A controller board has to stand above the centre plate of a small indoor quadcopter, and this part carries it. We need 50 a year.

Datum: plate centre, z = 0 on its top face, nose +y. The plate has four sockets at (±13.5, ±17.5), 3.2 mm across and 1 mm deep. M1.4 x 5 screws come up through them and reach 2 mm above the plate's top face.

The board is 31 x 39 mm, centred, and sits on an 18 x 38 mm tape pad. Wires hang from its solder holes at x = ±11.43 and ±13.97, between y = -11.43 and 11.43; keep these clear from below. Sensor and wiring under the board need 7.5 mm of height along the middle.

A USB plug pushes with 20 N towards the nose, about 14 mm above the plate. A thumb presses the board down with 20 N.

The deck is an H: a 19 mm spine under the tape pad and a 4 mm bar across each end to the posts. The spine's edge stays 1.4 mm clear of the nearest solder holes. At 1.4 mm thick it sees 20 x 35/4 / 6.2 = 28 MPa if the thumb's whole force lands mid-span, which PETG bears for a moment.

Four 3.8 mm posts lift it 7.6 mm, just over the wiring. Their 3 mm spigots locate in the sockets and share the side load with the screws. The USB push puts 5 N on each post, or about 38 N mm at its foot: 15 MPa in the bored spigot if the shoulder carried nothing. Knees 0.8 mm thick stiffen the corners between deck and posts.

It prints deck down in PETG, so the posts need no supports. The 1.15 mm pilot holes are drilled 4.5 mm deep, and the screws form their own threads in nearly 3 mm of them.

CAD program (CadQuery, mm):

```python
"""Holder."""

import cadquery as cq

EDGE_BREAK = 0.3
PLATE_W, PLATE_L = 31, 39
POST_X, POST_Y, POST_D, POST_H = 13.5, 17.5, 3.8, 7.6
POSTS = [(x * POST_X, y * POST_Y) for x in (-1, 1) for y in (-1, 1)]
DECK_T, DECK_R, DECK_BAR = 1.4, 1, 4
DECK_SPINE, DECK_GUSSET, KNEE_R, KNEE_T = 19, 3.5, 8, 0.8
POST_CLEARANCE_D, POST_PILOT_D, POST_PILOT_L = 1.6, 1.15, 4.5
SPIGOT_D = 3
SPIGOT_L = 1

# deck, cut back on both sides so that wires reach the controller's holes
bars = (
    cq.Workplane("XY", origin=(0, 0, POST_H))
    .pushPoints([(0, -POST_Y), (0, POST_Y)])
    .rect(PLATE_W, DECK_BAR)
    .extrude(DECK_T)
)
deck = (
    cq.Workplane("XY", origin=(0, 0, POST_H))
    .rect(DECK_SPINE, PLATE_L)
    .extrude(DECK_T)
    .union(bars)
    .edges("|Z")
    .filter(lambda e: abs(e.Center().x) < POST_X and abs(e.Center().y) < POST_Y)
    .chamfer(DECK_GUSSET)
    .edges("|Z")
    .filter(lambda e: abs(e.Center().x) > POST_X)
    .fillet(DECK_R)
)

# knees under the deck, which carry the push of a USB plug into the posts
knee_plane = cq.Workplane("XY", origin=(0, 0, POST_H - KNEE_T))
knees = (
    knee_plane.pushPoints(POSTS)
    .circle(KNEE_R)
    .extrude(KNEE_T)
    .intersect(knee_plane.rect(2 * POST_X, 2 * POST_Y).extrude(KNEE_T))
    .intersect(deck.translate((0, 0, -KNEE_T)))
)

posts = cq.Workplane("XY").pushPoints(POSTS).circle(POST_D / 2).extrude(POST_H)
spigots = cq.Workplane("XY").pushPoints(POSTS).circle(SPIGOT_D / 2).extrude(-SPIGOT_L)

holder = (
    deck.union(knees)
    .union(posts)
    .union(spigots)
    .faces("<Z")
    .edges()
    .chamfer(EDGE_BREAK)
)
holder = (  # pilot holes
    holder.faces("<Z")
    .workplane(origin=(0, 0, 0))
    .pushPoints(POSTS)
    .cskHole(POST_PILOT_D, POST_CLEARANCE_D, 90, depth=POST_PILOT_L)
)

result = holder
```
